- Joins a wide crate gripper to the small tool face of a robot's wrist.
- Datum: the face above, looking down, with an 80 mm centring bore 8 deep. It is the underside of a rotary feed-through, 85 mm high, which the same screws clamp between the tool face and this part. Six M10 screws on a 125 mm circle come up through this part, whose thickness under their heads must be 20 mm. A 10 mm dowel stands on the same circle, 30° clockwise from one of the screws as seen from above.
- An air hose and a cable leave the face close to the middle and must pass down.
- Gripper plate: 95 mm below the datum, with eight 11 mm holes on a 372 mm circle and a 180 mm opening. The holes straddle the line from the middle through that same screw.
- Load: 210 kg in all; 3,000 N m of tilting and 1,500 N m of twist at the drives' peaks.
- Its weight counts against the payload.
- Damp hall; 500 a year.

The hub has to spread a moment. On the 125 mm circle, 3,000 N m pulls the worst screw with 4 × 3,000 / (6 × 0.125) = 16 kN; on 372 mm and eight screws it is 4 kN. A hollow cone between the two circles carries this with little metal, with a wall of about 13 mm.

At the top a 6 mm spigot centres the hub, and the floor is spot-faced to 20 mm under the screw heads. A cored hole of about 59 mm lets hose and cable through. At the bottom the cone ends in a rim 400 mm across and 27 wide, thick enough for blind M10 threads.

Cut from solid, most of the block would become chips. At 500 a year a sand pattern and one core pay, and A356 keeps the weight low. Both ends are turned and the holes drilled; the rest stays as cast and is painted.

CAD program (FreeCAD, mm):

```python
"""Head hub."""

import math
import FreeCAD as App
import Part
from FreeCAD import Vector

METRIC = {10: {"pitch": 1.5, "core": 8.5, "clear": 11}}
DRILL_POINT = math.tan(math.radians(31))  # of a 118 degree drill, a mm of radius


def polar(radius, angle):
    return radius * math.cos(math.radians(angle)), radius * math.sin(math.radians(angle))


def ring(circle, count, start=None):
    """Spots on a bolt circle; they straddle the x axis unless a start angle is given."""
    return [polar(circle / 2, (180 / count if start is None else start) + k * 360 / count) for k in range(count)]


STOCK = 4
PRINT = 40  # how far a core reaches out of its casting
SPIGOT_H = 6
PLAY = 0.04  # a spigot is so much smaller than its bore
SPOT = 2
TOOL_PILOT = 80
FEED_H, HUB_FLOOR = 85, 20  # the flange's screws pass through the head's hub and a rotary feed-through
TOOL_SCREWS = ring(125, 6, 0)
TOOL_DOWEL = polar(125 / 2, -30)
HUB_H, HUB_D = 180, 400
HUB_L = HUB_H - FEED_H
HEAD_HUB = [(0, SPIGOT_H + STOCK), (TOOL_PILOT / 2 + 3.5, SPIGOT_H + STOCK), (TOOL_PILOT / 2 + 4.5, STOCK), (92, STOCK),
            (93, -30, 8), (HUB_D / 2 - 2, -58, 16), (HUB_D / 2, -HUB_L - STOCK), (0, -HUB_L - STOCK)]
HUB_ROOM = [(0, PRINT), (28, PRINT), (30, -18), (48, -18), (50, -22), (73, -22), (75, -18), (81, -18, 3), (83, -41, 12),
            (170, -65, 12), (173, -HUB_L - STOCK), (170, -HUB_L - PRINT), (0, -HUB_L - PRINT)]
BRIDGE_T = 12
HUB_SCREWS = ring(372, 8)


def outline(points):
    """A face from its corners (radius, height). A third number rounds that corner."""
    places = [Vector(p[0], 0, p[1]) for p in points]
    bends = []
    for k, p in enumerate(points):
        corner = places[k]
        if len(p) == 2:
            bends.append([corner])
            continue
        size = p[2]
        back = (places[k - 1] - corner).normalize()
        ahead = (places[(k + 1) % len(places)] - corner).normalize()
        half = back.getAngle(ahead) / 2
        reach = size / math.tan(half)
        middle = corner + (back + ahead).normalize() * (size / math.sin(half) - size)
        bends.append([corner + back * reach, middle, corner + ahead * reach])
    edges = []
    for k, bend in enumerate(bends):
        edges.append(Part.LineSegment(bends[k - 1][-1], bend[0]).toShape())
        if len(bend) == 3:
            edges.append(Part.Arc(*bend).toShape())
    return Part.Face(Part.Wire(edges))


def turned(profile):
    """A profile of (radius, height) revolved about the z axis."""
    return outline(profile).revolve(Vector(0, 0, 0), Vector(0, 0, 1), 360)


def spigot_waste(d, outside):
    """What is turned off round a spigot that stands on the top face."""
    return turned([(0, SPIGOT_H), (d / 2 - 1, SPIGOT_H), (d / 2, SPIGOT_H - 1), (d / 2, 0),
                   (outside / 2, 0), (outside / 2, PRINT), (0, PRINT)])


def tapped(m, depth):
    """A blind tapped hole that goes up from the origin, with its drill point."""
    r, core = m / 2, METRIC[m]["core"] / 2
    deep = depth + 2 * METRIC[m]["pitch"]
    return turned([(0, 0), (r, 0), (r, depth), (core, depth), (core, deep), (0, deep + core * DRILL_POINT)])


skin = turned(HEAD_HUB)
rooms = [turned(HUB_ROOM), spigot_waste(TOOL_PILOT - PLAY, 200)]

rim = [Part.makeCylinder((HUB_D + 10) / 2, STOCK + 2.5, Vector(0, 0, -HUB_L - STOCK - 2.5)),
       Part.makeCylinder(152 / 2, SPOT + 2.5, Vector(0, 0, -HUB_FLOOR - SPOT - 2.5))]

holes = [Part.makeCylinder(METRIC[10]["clear"] / 2, HUB_FLOOR, Vector(x, y, -HUB_FLOOR)) for x, y in TOOL_SCREWS]
hub_thread = tapped(10, math.ceil(30 - BRIDGE_T + 2 * METRIC[10]["pitch"]))
holes += [hub_thread.translated(Vector(x, y, -HUB_L)) for x, y in HUB_SCREWS]
holes.append(Part.makeCylinder(10.2 / 2, HUB_FLOOR, Vector(*TOOL_DOWEL, -HUB_FLOOR)))

part = skin
for solid in rooms + rim + holes:
    part = part.cut(solid)

result = part.removeSplitter()
Part.show(result)
```
